A magnet-held crawler climbs dusty steel on two driven wheels, each with an aluminium rim 316 mm in diameter and 72 mm wide; the tyre must not overhang it. The axle stands 175 mm off the steel before loading, and magnets hang 12 mm off it, so the tyre may sink by 3 mm at most under its steady 1.6 kN. Drive torque peaks at 280 N·m per wheel, and on curved tanks the steel leans up to 3° across the tread. The yearly need is 200 tyres.

The axle height fixes the outside at 350 mm, which leaves 17 mm of rubber at the middle. At the tread, 280 N·m is 1.6 kN, so the tyre is vulcanised onto the rim; a loose one could creep round. A hard natural rubber of 80 Shore A should sink about 2 mm, to be tested.

The tread is 70 mm wide, 1 mm inside the rim at each edge. It is crowned by 3.5 mm, so a lean of 3° moves the contact across the arc without loading a sharp edge.

Thirty chevron grooves give the dust somewhere to go. They are about 6 mm deep in the middle and 4.5 mm at the edges, with 9 mm or more of rubber left beneath. Their flanks lean 25° so that the mould's tread segments can draw outward. A fine groove, 1.2 mm wide and deep, runs round the middle.

The model, in CadQuery:

```python
"""Tyre."""

import math
import cadquery as cq


def tan(degrees):
    return math.tan(math.radians(degrees))


WHEEL_D = 350
TYRE_W = 70
RIM_D = 316
TREADS, TREAD_SWEEP, TREAD_TIP_R, TREAD_ROOT_W, TREAD_ROOT_R, TYRE_CROWN, CENTRE_GROOVE = 30, 42, 30, 1.5, 167, 3.5, 1.2
TREAD_DRAFT, TREAD_CUT = 25, 9  # the grooves' flanks lean to leave the mould


def tread_groove():
    """One chevron with a round tip, on a plane square to x."""
    half = TYRE_W / 2 + 3
    lean = math.atan2(half, TREAD_SWEEP + 3)
    centre = TREAD_SWEEP - TREAD_TIP_R / math.sin(lean)  # of the tip's arc
    tip_y = centre + TREAD_TIP_R * math.sin(lean)
    tip_z = TREAD_TIP_R * math.cos(lean)
    return (
        cq.Workplane("YZ", origin=(TREAD_ROOT_R + TREAD_CUT, 0, 0))
        .moveTo(-3, -half)
        .lineTo(tip_y, -tip_z)
        .threePointArc((centre + TREAD_TIP_R, 0), (tip_y, tip_z))
        .lineTo(-3, half)
        .wire()
        .offset2D(TREAD_ROOT_W / 2 + TREAD_CUT * tan(TREAD_DRAFT))
        .extrude(-TREAD_CUT, taper=TREAD_DRAFT)
    )


def make_tyre():
    r, half = WHEEL_D / 2, TYRE_W / 2
    tyre = (
        cq.Workplane("XZ")
        .moveTo(r - TYRE_CROWN, -half)
        .lineTo(RIM_D / 2, -half)
        .lineTo(RIM_D / 2, half)
        .lineTo(r - TYRE_CROWN, half)
        .threePointArc((r, 0), (r - TYRE_CROWN, -half))
        .close()
        .revolve(360, (0, 0, 0), (0, 1, 0))
    )
    centre_groove = (
        cq.Workplane("XZ")
        .center(r, 0)
        .rect(2 * CENTRE_GROOVE, CENTRE_GROOVE)
        .revolve(360, (-r, 0, 0), (-r, 1, 0))
    )
    tyre = tyre.cut(centre_groove)
    cutter = tread_groove()
    for i in range(TREADS):
        tyre = tyre.cut(cutter.rotate((0, 0, 0), (0, 0, 1), -5 + i * 360 / TREADS))
    return tyre


result = make_tyre()
```
